- One upright of the middle frame in a three-stage lifting mast; 400 a year.
- Datum: the rail's foot, which stands on a cross plate.
- The inner frame's rollers, 89.7 mm in diameter and 24 mm wide, run inside this rail. At full lift its highest guiding pair stands 2,312 mm above the foot.
- This frame's own rollers run in the outer rail. They sit on stubs with 24.8 mm spigots, 62 and 612 mm above the foot, on the rail's outer side.
- The next frame's outer face lies 48 mm inward of this rail's outer face.
- Headroom above the foot: 2,400 mm.
- Load: 6.4 kN·m of fore-and-aft bending in each rail, and about 12 kN from each roller.
- The stubs, the cross plate at the foot and another at the head join to it permanently. So does a wedge on top of the flange nearer the forks: the inner frame's top rollers leave this rail as the mast rises, and the wedge leads them back in.
- Greased tracks, indoor dust.

Rolled mast channel gives track and beam in one section, so the rail only needs sawing and drilling. I take S355, which welds well to the stubs and plates.

The channel is 120 mm deep with 15 mm walls. That leaves a 90 mm track, 0.3 mm over the roller, and rollers picked by grade take up the rolling tolerance. At 42 mm wide it stays 6 mm clear of the next frame. Its section modulus is 73,500 mm³, so 6.4 kN·m gives 87 MPa.

The length is 2,372 mm. The highest guiding roller then still has 60 mm of track above its centre at full lift.

The rail alone keeps 28 mm below the headroom, but with its wedge it misses it: the wedge is drawn 40 mm high, so its top stands 2,412 mm above the foot, 12 mm too high. The wedge must come down to 28 mm. If it keeps its 12 mm of lead-in, its slope steepens from 17 to 23 degrees off the track, which still guides a roller in.

The only holes are two of 25 mm for the stubs' spigots. They lie on the middle of the web, where bending stress is close to zero, and they set the stubs in line before welding.

The model, in build123d:

```python
"""Middle rail, with the mast lowered. z = 0 is the floor, 128 mm below the rail's foot."""

from build123d import *

def about_v(half):
    return half + [(-p[0], *p[1:]) for p in reversed(half) if p[0]]


LEG_Z = (28, 78)
SILL_TOP = LEG_Z[1] + 20
RAIL_DEEP = 120
RAIL_W = 42
RAIL_WALL = 15
MAST_TOP = 2500
FOOT_T = 15
MIDDLE_Z = SILL_TOP + 2 * FOOT_T
MIDDLE_ROLLERS = (190, 740)
STUB_SPIGOT = 25


def at_y(y):
    """Sketch plane of (x, z) that looks toward -y."""
    return Plane.XZ.offset(-y)


def at_z(z):
    return Plane.XY.offset(z)


def profile(plane, corners):
    """A sketch through corners (u, v) or (u, v, radius)."""
    with BuildSketch(plane) as sketch:
        Polygon(*[p[:2] for p in corners], align=None)
        for u, v, radius in [p for p in corners if len(p) > 2 and p[2]]:
            fillet(sketch.vertices().sort_by_distance((u, v, 0))[0], radius)
    return sketch.sketch


def circles(plane, spots, d):
    with BuildSketch(plane) as sketch:
        with Locations(*spots):
            Circle(d / 2)
    return sketch.sketch


def holes(plane, spots, d, depth):
    """Drills the part that is being built, from plane along its normal."""
    extrude(circles(plane, spots, d), amount=depth, mode=Mode.SUBTRACT)


def rail(foot):
    """Adds a channel from foot to the mast's top: the back of its web on y = 0, open toward +y."""
    half = RAIL_DEEP / 2
    section = about_v([(half, 0), (half, RAIL_W), (half - RAIL_WALL, RAIL_W), (half - RAIL_WALL, RAIL_WALL)])
    extrude(profile(at_z(foot), section), amount=MAST_TOP - foot)


foot = MIDDLE_Z
rollers = MIDDLE_ROLLERS

with BuildPart() as channel:
    rail(foot)
    holes(at_y(RAIL_WALL), [(0, z) for z in rollers], STUB_SPIGOT, RAIL_WALL)

result = channel.part
```
